- Two of these fix the steel counter-blade of pruning shears to its cast handle.
- Stack, from the front: 2.8 mm of hardened steel, then 6 mm of aluminium. Both are drilled and countersunk to suit the rivet.
- The two stand 26.5 and 45.5 mm from the pivot.
- The cutting blade slides across the front face, so nothing may stand above it.
- The rear must be smooth, as gloves and twigs pass over it.
- Load: 26 Nm about the pivot. Assume the inner rivet carries it alone, 980 N in shear.
- Set on a small bench press; it is never removed.
- Quantity: 400,000 a year.

A soft C10C steel rivet, cold headed and blackened, can be set on a bench press and swells to fill both holes. That leaves no play for the counter-blade to work in.

Set, the shank is 3.7 mm across. With the whole load on one rivet, 980 N / 10.8 mm² = 91 MPa of shear; the aluminium sees about 980 / (3.7 × 6) = 44 MPa.

Both ends are 90 degree cones. The front head is 4.7 mm across and lies 0.2 mm below the face, so the blade passes over it. The tail spreads to 5.1 mm and ends flush with the rear. The set length is therefore 8.6 mm in a stack of 8.8 mm.

The part in FreeCAD (millimetres):

```python
"""Rivet."""

import FreeCAD as App
import Part
from FreeCAD import Vector

PLATE, CHEEK = 2.8, 6  # blade and hook plate, ground from 3 mm strip; the casting behind each
FACE = PLATE + CHEEK
RIVET_HEAD_D = 4.7
RIVET_HOLE = 3.7
RIVET_SUNK = 0.2
SINK_D = RIVET_HEAD_D + 2 * RIVET_SUNK

r, head, tail = RIVET_HOLE / 2, SINK_D / 2, SINK_D / 2

profile = Part.makePolygon([
    Vector(0, 0, -RIVET_SUNK),
    Vector(head - RIVET_SUNK, 0, -RIVET_SUNK),
    Vector(r, 0, r - head),
    Vector(r, 0, tail - r - FACE),
    Vector(tail, 0, -FACE),
    Vector(0, 0, -FACE),
    Vector(0, 0, -RIVET_SUNK),
])

result = Part.Face(profile).revolve(Vector(0, 0, 0), Vector(0, 0, 1), 360)
Part.show(result)
```
